- Job: seal the open rim of a drone controller's case against the flat aluminium shelf it stands on.
- Case rim: 51 x 116 mm outside, wall 2.5 mm. Datum: its centre.
- Four M4 screws at x = 21 and y = 53.5, plus and minus, pull case and shelf together. Each comes up through the shelf into a blind tapped hole in a solid corner of the case that reaches 2.9 mm inboard of the screw in both directions, with an inner corner radius of 2.9 mm.
- These corners touch the shelf and leave a gap of 1.3 mm for the seal everywhere else.
- Round each of them the case has a land for the seal, set back by that gap, which reaches 4.8 mm inboard of the screw in both directions.
- Two rubber grommets in the shelf, both at x = 11, one at y = 45.5 and one at y = -45.5, have lips 12.1 mm across that stand 1.5 mm above it, inside the seal.
- The shelf is only 3 mm thick and must not bow between the screws.
- Hosing and spray chemicals, -20 to 50 °C. The case is opened rarely.
- 8,000 a year.

A thin shelf and four widely spaced screws rule out a stiff seal. Closed-cell EPDM foam needs only about 0.3 N per millimetre of length, roughly 100 N round the whole rim, and lets no water through its body.

The sheet is 2 mm thick, so the 1.3 mm gap squeezes it by 35%. The case's corners set that, not the fitter's hand.

The frame follows the 51 x 116 mm outline but steps inboard at each corner, 3 mm from the screw. The screw holes thus lie outside the seal and need none of their own. With 0.1 mm of play the solid corners also locate the gasket while the case is lowered.

The strip is 3.5 mm wide, 1 mm more than the wall, which allows for a gasket laid a little off. At the corners it is 3.2 mm, of which 1.8 mm lies under the case's land, and with an inner radius of 5 mm it clears the grommets' lips by just under 0.1 mm when centred. The play and the die's tolerance can use that up, so the foam may touch a lip. That does no harm: the land ends over 1 mm short of the lips, and the foam inboard of it seals nothing. A flat frame like this is cut from sheet with a steel-rule die.

CAD program (CadQuery, mm):

```python
"""Case gasket. It runs inboard of the screws, and the four stops locate it."""

import math
import cadquery as cq

FOAM = 2.0
CASE_L = 51
CASE_W = 116
CASE_SCREW = (21, 53.5)
CASE_SCREWS = [(x * CASE_SCREW[0], y * CASE_SCREW[1]) for x in (-1, 1) for y in (-1, 1)]
STOP_R = 2.9
GASKET_W = 3.5


def case_corners(reach, radius):
    """The four corners, from reach inboard of their screws."""
    return (
        cq.Workplane("XY")
        .pushPoints([(x + math.copysign(10 - reach, x), y + math.copysign(10 - reach, y)) for x, y in CASE_SCREWS])
        .rect(20, 20)
        .extrude(FOAM)
        .edges("|Z")
        .fillet(radius)
    )


notch = STOP_R + 0.1
window = (
    cq.Workplane("XY")
    .rect(CASE_L - 2 * GASKET_W, CASE_W - 2 * GASKET_W)
    .extrude(FOAM)
    .cut(case_corners(notch + GASKET_W - 0.3, 5))
)
gasket = (
    cq.Workplane("XY")
    .rect(CASE_L, CASE_W)
    .extrude(FOAM)
    .cut(case_corners(notch, notch))
    .cut(window)
)

result = gasket
```
